- Holds the end bracket of an energy chain at a fixed distance from the steel arm that tows it.
- The bracket's plastic flange and the arm's face are parallel, 18 mm apart.
- Two M6 screws, 78 mm apart, pass through the flange into threads in the arm; one part goes round each.
- Measured from the screw's axis, the flange ends 10 mm above and below and 9 mm to the side, and the arm ends 11 mm above and 11 mm to the side.
- Load: the screw's clamping force, and the chain's drag as it reverses.
- Dry air above a clinical room; no flaking or rust.
- 300 a year.

The 18 mm gap fixes the length, so what remains is the diameter. A 14 mm bar stays at least 2 mm inside the flange's edges and 4 mm inside the arm's. Its end face, after chamfering and boring, still gives about 98 mm² of contact, which spreads the screw's force over the plastic.

The bore is 6.6 mm, the normal clearance for M6, so the part centres itself closely enough on the screw and needs no thread.

It is turned from 304 bar, drilled, parted off and faced to length. Stainless needs no coating, so nothing can flake off overhead. Chamfers of 0.5 mm on the outer edges remove the burr and keep the rim from cutting into the flange.

CAD program (FreeCAD, mm):

```python
"""Rail standoff."""

import FreeCAD as App
import Part
from FreeCAD import Vector

STANDOFF = 18
CLEARANCE = {3: 3.4, 4: 4.5, 5: 5.5, 6: 6.6, 8: 9, 10: 11, 12: 13.5, 16: 17.5}


def disc(d, z0, z1, at=(0, 0)):
    return Part.makeCylinder(d / 2, z1 - z0, Vector(*at, z0))


def make_rail_standoff():
    standoff = disc(14, 0, STANDOFF)
    rims = [e for e in standoff.Edges if isinstance(e.Curve, Part.Circle)]
    standoff = standoff.makeChamfer(0.5, rims)
    return standoff.cut(disc(CLEARANCE[6], 0, STANDOFF))


result = make_rail_standoff()
Part.show(result)
```
